This is the middle of the pressure housing of an underwater thruster, and the part the vehicle holds. Distances run from either end face.
- The vehicle's split clamp is 53 mm in bore and 100 mm long.
- A spigot of 46.95 mm enters each end, 15 mm deep in front and 16 mm behind. The shoulders stand 135 mm apart.
- Each spigot carries two O-rings of 1.5 mm cord, at 8.5 and 12 mm, in grooves with a 44.7 mm floor.
- Each spigot has blind pockets for M2.5 screw tips at 3.5 mm, with floors at 22.4 mm radius: four in front, six behind, evenly spaced from 45°.
- Motor parts of 46.8 mm diameter slide in and lose 209 W through this part.
- Outside pressure is 15.1 MPa, in seawater. Thrust is 137 N, torque 5.2 N m.
- 350 a year.

Pressure sets the wall. With a 47 mm bore under the 53 mm outside, the inner skin bears 2 × 15.1 × 53² / (53² − 47²) = 141 MPa. Titanium grade 2 yields at 275 MPa and needs no coating in the sea. I turn and bore it from tube, so little metal is wasted. The same bore leaves the motor parts only 0.1 mm of air a side, which the heat needs.

The screw holes are the danger to the O-rings. A ring in its groove stands 44.7 + 3 = 47.7 mm across, so I open each mouth to 47.7 mm for 5.2 mm. The rings pass the holes unsqueezed, then meet a 16° lead-in 1.2 mm long. The holes lie outside the seals and never see a pressure difference. Their M2.5 thread keeps 2.5 mm of wall under a small countersink, and a 4 mm screw ends 0.1 mm below the surface.

The part in build123d (millimetres):

```python
"""Tube."""

import math
from build123d import *

HOUSING_D = 53
TUBE_L = 135
SEAM = 0.2  # edge break at each seam
SET_SCREW_D = 2.5
SET_SCREW_L = 4
SET_SCREW_SINK_D = 2.8
SET_SCREW_FROM_SEAM, SET_SCREW_ANGLE = 3.5, 45
DOME_SCREWS = 4
CAN_SCREWS = 6
LEAD_IN = 0.3
BORE = 47
MOUTH_D, MOUTH_L, SEAL_LEAD_L = 47.7, 5.2, 1.2  # the O-rings pass the screw holes unsqueezed, then a 16 degree lead-in


def C(size=LEAD_IN):
    """A chamfer on a corner of a section."""
    return chamfer, size


def corner_near(sketch, x, y):
    return min(sketch.vertices(), key=lambda v: math.hypot(v.X - x, v.Y - y))


def section(*corners):
    """The half section of a turned piece. Each corner is (diameter, z), with C() if it is broken."""
    with BuildSketch(Plane.XZ) as half:
        Polygon(*[(d / 2, z) for d, z, *_ in corners], align=None)
        for d, z, *broken in corners:
            for operation, size in broken:
                operation(corner_near(half, d / 2, z), size)
    return half.sketch


def angles(count, first=0):
    return [first + 360 / count * k for k in range(count)]


def radial(radius, z, count, first):
    """Places round the axis whose z points outward."""
    return [Rot(0, 0, angle) * Pos(radius, 0, z) * Rot(0, 90, 0) for angle in angles(count, first)]


def tube_screws(radius):
    return radial(radius, SET_SCREW_FROM_SEAM, DOME_SCREWS, SET_SCREW_ANGLE) + radial(radius, TUBE_L - SET_SCREW_FROM_SEAM, CAN_SCREWS, SET_SCREW_ANGLE)


with BuildPart() as tube:
    wall = section(
        (BORE, MOUTH_L + SEAL_LEAD_L), (MOUTH_D, MOUTH_L), (MOUTH_D, 0, C()), (HOUSING_D, 0, C(SEAM)),
        (HOUSING_D, TUBE_L, C(SEAM)), (MOUTH_D, TUBE_L, C()), (MOUTH_D, TUBE_L - MOUTH_L), (BORE, TUBE_L - MOUTH_L - SEAL_LEAD_L))
    revolve(wall, Axis.Z)
    with Locations(*tube_screws(HOUSING_D / 2)):
        CounterSinkHole(SET_SCREW_D / 2, SET_SCREW_SINK_D / 2, SET_SCREW_L, 90)

result = tube.part
```
